At each corner of a drone's skids, a leg has to turn into a runner. The corner piece also touches the ground first.

- The axes of leg and runner meet at the datum, at 75.3° to each other.
- Each rod is 22 mm thick and ends in a shoulder 50 mm from the datum. A tenon 16 mm in diameter and 20 mm long, with a 0.8 mm root radius, points from there toward the corner.
- The piece may stand at most 2 mm below the runner's underside.
- Landing: 184 N upward and 95 N sideways, which gives 9 N m at the leg's shoulder.
- It must slide over grass without catching, and one shape should fit all four corners.
- Mud, water and sun. 20 a year.

An angle of 75.3° is no stock fitting, and 20 pieces a year do not repay a mould. I print a curved tube in PA12, which is tough and needs no tooling. It lies flat in the plane of both rods, so turning it over makes it fit the opposite corner.

The outside is 23 mm in diameter, only 0.5 mm proud of the rods, and bends on a 30 mm radius with no edge to catch grass. A 15 mm bore runs right through, which saves weight and lets loose powder out.

Each end is opened to 16.4 mm over 20.5 mm, with a countersink for the tenon's root. The wall there is 3.3 mm, and 9 N m gives about 10 MPa. The straight bore runs into the bend, where the outer wall thins to about 2.2 mm. A drop test should look there first.

The part in OpenSCAD (millimetres):

```openscad
// Elbow. Flat in xy: the runner leaves along x, the leg at the elbow's angle to it.

$fn = 192;
eps = 0.01;

CUT_PLAY = 0.2;
SKIM = 0.5;  // room beyond the tenon's end
FITTING_D = 23;
LEG_SPLAY = 21;
SKID_CORNER = 372;  // from the drone's middle to where the axes of leg and runner meet, seen from above
SKID_X = SKID_CORNER / sqrt(2);
ELBOW_R = 30;
ELBOW_REACH = 50;
RUNNER_LENGTH = round(2 * (SKID_X - ELBOW_REACH));
TENON = [16, 20];  // in the elbows
TENON_ROOT_R = 0.8;
ELBOW_BORE = 15;
ELBOW_ANGLE = acos(sin(LEG_SPLAY) / sqrt(2));  // between leg and runner

ways = [0, ELBOW_ANGLE];
mouths = [SKID_X - RUNNER_LENGTH / 2, ELBOW_REACH];  // along each way
bend_start = ELBOW_R / tan(ELBOW_ANGLE / 2);  // from the corner to where the bend meets each way

// z points out along the way, from a distance along it
module on_way(i, distance)
    rotate([0, 0, ways[i]])
        translate([distance, 0, 0])
            rotate([0, 90, 0])
                children();

// a round bar along the elbow's axis, from mouth to mouth
module bar(d) {
    translate([bend_start, ELBOW_R, 0])
        rotate([0, 0, 90 + ELBOW_ANGLE])
            rotate_extrude(angle = 180 - ELBOW_ANGLE)
                translate([ELBOW_R, 0])
                    circle(d = d);
    for (i = [0, 1])
        on_way(i, bend_start - eps)
            cylinder(d = d, h = mouths[i] - bend_start + eps);
}

// room for a tenon and the fillet at its root, down from the mouth
module socket() {
    r = TENON[0] / 2 + CUT_PLAY;
    mouth_r = TENON[0] / 2 + TENON_ROOT_R;
    depth = TENON[1] + SKIM;
    rotate_extrude()
        polygon([
            [0, -depth],
            [r, -depth],
            [r, r - mouth_r],
            [mouth_r + eps, eps],
            [0, eps]
        ]);
}

difference() {
    bar(FITTING_D);
    bar(ELBOW_BORE);
    for (i = [0, 1])
        on_way(i, mouths[i])
            socket();
}
```
